- Holds the magnet ring that reports a robot motor's angle, on the end of the hollow motor shaft.
- Datum: the shaft's end face, z outward.
- Shaft: steel, 20.012 h5 outside. A retaining ring on it ends at z = -5.4. Its mouth, bored 18.032, holds an 18 mm ball bearing, which sits 0.3 mm below the end. A sleeve 14 mm across, screwed on a 12 mm tube, comes out through the middle; both turn with the joint's output, at a hundredth of the motor's speed.
- Magnet ring: 29 mm outside, 15 mm bore, 1 mm thick. Its face must lie at z = 2.0, which is 0.5 mm under the reader chip on a circuit board.
- Up to 3,000 rpm either way, with quick reversals. The shaft may reach 90 °C.
- The ring must not creep round the shaft, yet it has to come off for repair without harm to the shaft.
- 1,800 a year.

Creep would shift the motor's measured angle, and there is no room for a screw between shaft and reader, so grip alone must hold. The sleeve is bored 19.976 H7 for the 20.012 shaft, up to 0.036 mm tight. At the tightest it squeezes the shaft's 1 mm wall in by about 0.02 mm; the bearing's seat is bored 0.032 mm over size, so the bearing stays free.

Heat rules out aluminium. Over 70 K it grows about 0.016 mm more than steel on this diameter, which is more than the fit has at its loosest. C45 grows with the shaft. The part is turned from bar.

The sleeve is 1.5 mm thick and grips 4.1 mm of shaft, ending 1.3 mm above the retaining ring. A web 1 mm thick stops on the shaft's end, so pressing it home also sets the height. The magnet is glued into a pocket 1 mm deep on that web and ends level with the rim at z = 2.0. The web's 15 mm hole clears the 14 mm sleeve by 0.5 mm a side.

The rim is 31 mm across and overhangs the sleeve by 4 mm, which gives a puller its hold. The web covers the shaft's end, and a push on the tube in the middle would load the motor's ball bearings with the whole pull. So the puller pushes on the retaining ring, through a split plate whose 1 mm edge slides into the 1.3 mm gap below the part, once the 14 mm sleeve and the circuit board are off.

The model, in build123d:

```python
"""Large motor carrier. Here z = 0 is the joint's centre; the shaft's end, the brief's datum, lies at z = 34.2."""

import math
from dataclasses import dataclass
from build123d import *

SEAM = 9  # band and turning gap
COLLAR = 8.5
COLLAR_WALL = 3.5
BAND_T = 1.5
SPIGOT_WALL, LINK_WALL = 6, 9  # an arm's spigot is thicker, so that its threads end blind behind the O-ring
NOSE_STEP = 0.75
ENCODER_PRESS = 0.018  # on the radius, at the tightest: cable tube in hub and motor carrier on shaft, whose grip alone keeps the encoder rings from turning
BALL_SEAT = 0.006  # on the radius, tight on a ball bearing's ring (k5 shaft, N7 bore); the front bearing is tight on both, and has C3 clearance
ROLLER_PLAY = 0.006  # on the radius, loose on both rings of the preloaded roller bearing (g5 shaft, H7 bore)
GLUE = 0.02  # bond line
PILLAR = 14
PILLAR_SHORT = 10
BOARD_T = 1.6
LIP = 5
CAM_SEAL_W = 7
ROLLER_W = 10
STEADY_W = 4
FLANGE_WEB = 7.5
HUB_SHOULDER = 2.5
CASE_SEAT = 4
FRICTION_T = 0.15  # shim under the flexspline
CAM_HUB = 2.5
CAM_SEAL_Z = -6
TRACK_STEP, TRACK_LEAD, TRACK_OVER = 1, 15, 2  # the cam seal's track stands proud of the tube: the lip passes thread and shoulder free, and is spread by a cone
MAGNET_OVER = 2  # the magnets stand out of the stack at each end
PLATE_T, PLATE_PILOT = 9.8, 1.5
LEAD_BUSH = (6, 8, 10)
STAR_LIFT = 0.6
STAR_T = 2
CLUTCH_H = 0.9
SHIM_T = 0.5
SOLENOID_AXIS = 5.5
CARRIER_Z, STEADY_Z, STEADY_FLOAT = 6.5, 6.3, 0.3  # above the rear plate; the bearing that steadies the tube floats in the rotor shaft
MAGNET = (15, 29, 1)
READER_H = 0.9
READER_GAP = 0.5
CARRIER_WALL = 1
CARRIER_T = 1.5
GROMMET_T = 0.8


@dataclass(eq=False)
class JointSize:
    """One size of joint. Its axis is z with the lid on top, its neck points along x, and the two cross at the origin."""

    name: str
    r: float  # barrel at the band, and neck
    belly: float  # barrel at its fullest
    r_top: float  # barrel at the lid's top
    out: float  # origin to the output end
    top: float  # origin to the lid's top
    neck: float  # origin to the neck's end
    blend: float  # fillet between neck and barrel
    seam: float  # the lid's seam, on the axis
    slant: float
    dish: float  # radius of the lid's sunk centre
    bore: float  # radius
    collar_screws: int
    module_screws: tuple  # thread, length, count, radius; they hold the gear's torque on the roller bearing's degreased outer ring: M3 at 2 N m, M2.5 at 1.1
    flange_screws: tuple
    cup_screws: tuple
    ring_screws: tuple
    cam_screws: tuple
    hub_dowels: tuple  # diameter, length, count, radius
    seal: tuple  # bore, outside
    roller: tuple
    front: tuple
    rear: tuple
    steady: tuple
    cam_seal: tuple
    tube_bore: float
    bundle: float  # bore of the clip and the grip that hold the bus on both sides of the joint
    gear: tuple  # toothed ring's outside and width, pitch circle, cup's length, boss diameter, thickness and bore
    motor: tuple  # outside, stack, end winding, stator's bore, rotor's bore, bare rim
    motor_lift: float  # gear to the lower end winding
    preload: tuple  # wave washer: bore, outside, sheet, fitted height, waves
    clutch: tuple
    circlip: tuple  # groove, thickness, width, lug
    pillar_r: float
    pin_r: float
    board_r: float
    sockets: tuple  # on the drive board, for tube, neck and motor: x, y and the way the wires leave
    brake_socket: tuple
    pegs: int  # so many of these three sockets have a peg

    def __post_init__(self):
        self.collar = self.r - BAND_T
        self.spigot = self.collar - COLLAR_WALL
        self.nose = self.spigot - NOSE_STEP
        self.throat = self.nose - SPIGOT_WALL
        self.link_throat = self.spigot - LINK_WALL
        self.z_coupling = -self.out - SEAM
        self.z_web = self.z_coupling + COLLAR - FLANGE_WEB
        self.z_roller = LIP - self.out
        self.z_ledge = self.z_roller + ROLLER_W
        self.z_case = self.z_ledge - CASE_SEAT
        self.z_cup = self.z_ledge + HUB_SHOULDER
        self.z_hub = self.z_cup - FRICTION_T
        self.z_gear = self.z_cup + self.gear[3]
        self.z_ring = self.z_gear - self.gear[1]
        self.z_split = self.z_gear - self.gear[1] / 2
        self.z_front = self.z_gear + CAM_HUB
        self.z_stack = self.z_gear + self.motor_lift + self.motor[2]
        self.z_leads = self.z_stack + self.motor[1] + self.motor[2]
        self.z_rear = self.z_stack + self.motor[1] + MAGNET_OVER + 2
        self.z_rim = self.z_leads + 1 + PLATE_PILOT
        self.z_plate = self.z_rear + PLATE_T
        self.z_star = self.z_plate + STAR_LIFT
        self.z_circlip = self.z_star + STAR_T + CLUTCH_H + SHIM_T
        self.z_steady = self.z_plate + STEADY_Z
        self.z_end = self.z_steady + STEADY_W + STEADY_FLOAT
        self.z_board = self.z_plate + PILLAR
        self.z_motor_ring = self.z_board - READER_H - READER_GAP - MAGNET[2]
        self.z_output_ring = self.z_board + BOARD_T + READER_H + READER_GAP
        self.z_tube = (self.z_web + GROMMET_T, self.z_output_ring + MAGNET[2] + CARRIER_T)
        self.z_boss = self.z_board + BOARD_T + PILLAR_SHORT
        self.z_cam_seal = self.z_gear + CAM_SEAL_Z
        self.z_track = (self.z_cam_seal - CAM_SEAL_W - TRACK_OVER, self.z_cam_seal - TRACK_STEP / math.tan(math.radians(TRACK_LEAD)))
        self.roller_seat, self.roller_bore = self.roller[0] / 2 - ROLLER_PLAY, self.roller[1] / 2 + ROLLER_PLAY
        self.track_r, self.tube_end_r = self.cam_seal[0] / 2, self.steady[0] / 2
        self.tube_r = self.track_r - TRACK_STEP
        self.lead_r = self.motor[0] / 2 - self.motor[5] - 1
        self.star_r = self.pin_r - 1.2
        self.lead_bush_r = self.star_r + 1 + LEAD_BUSH[1] / 2
        self.flat = self.pin_r + SOLENOID_AXIS


LARGE = JointSize(
    "Large", r=44, belly=45.8, r_top=43.5, out=59, top=58.5, neck=48, blend=2, seam=37, slant=10, dish=34.5,
    bore=41, collar_screws=12, module_screws=(3, 16, 16, 38), flange_screws=(4, 20, 8, 15.5), cup_screws=(4, 12, 8, 12),
    ring_screws=(3, 12, 12, 31), cam_screws=(2, 8, 4, 10.6), hub_dowels=(3, 12, 4, 16.8), seal=(45, 55), roller=(40, 65), front=(25, 37), rear=(20, 32), steady=(12, 18),
    cam_seal=(16, 28), tube_bore=10, bundle=2.7, gear=(70, 7.5, 50.8, 28.8, 32, 4.3, 16), motor=(70, 10, 5, 51, 40, 2), motor_lift=7.5,
    preload=(26.4, 31.6, 0.5, 1.6, 4), clutch=(20.3, 28, 0.4, CLUTCH_H, 4), circlip=(19, 1.2, 2.6, 4),
    pillar_r=37.5, pin_r=30, board_r=40.6,
    sockets=((10.5, 24.5, 320), (10.5, -24.5, 40), (-27, -7, 270)), brake_socket=(-4, 20), pegs=3)


def corners(profile):
    """The corners of a turned profile; a third number chamfers that corner."""
    points = []
    for k, (r, z, *edge) in enumerate(profile):
        for other in (profile[k - 1], profile[(k + 1) % len(profile)]) if edge else ():
            share = edge[0] / math.dist((r, z), other[:2])
            points.append((r + (other[0] - r) * share, z + (other[1] - z) * share))
        if not edge:
            points.append((r, z))
    return points


def half_section(profile, plane=Plane.XZ):
    with BuildSketch(plane, mode=Mode.PRIVATE) as section:
        with BuildLine():
            Polyline(corners(profile), close=True)
        make_face()
    return section.sketch


def motor_carrier_profile(j):
    """Pressed onto the rotor shaft up to its end; a puller takes it off by the rim."""
    bore, pocket, low, top = j.rear[0] / 2 + BALL_SEAT - ENCODER_PRESS, MAGNET[1] / 2 + GLUE, j.z_plate + CARRIER_Z, j.z_motor_ring + MAGNET[2]
    hub, rim = bore + CARRIER_T, pocket + CARRIER_WALL
    return [(bore, low, 0.3), (hub, low, 0.3), (hub, j.z_end - 1), (rim, j.z_end - 1, 0.2), (rim, top, 0.2), (pocket, top, 0.2), (pocket, j.z_motor_ring),
            (MAGNET[0] / 2, j.z_motor_ring), (MAGNET[0] / 2, j.z_end), (bore, j.z_end)]


j = LARGE

with BuildPart() as carrier:
    revolve(half_section(motor_carrier_profile(j)), Axis.Z)

result = carrier.part
```
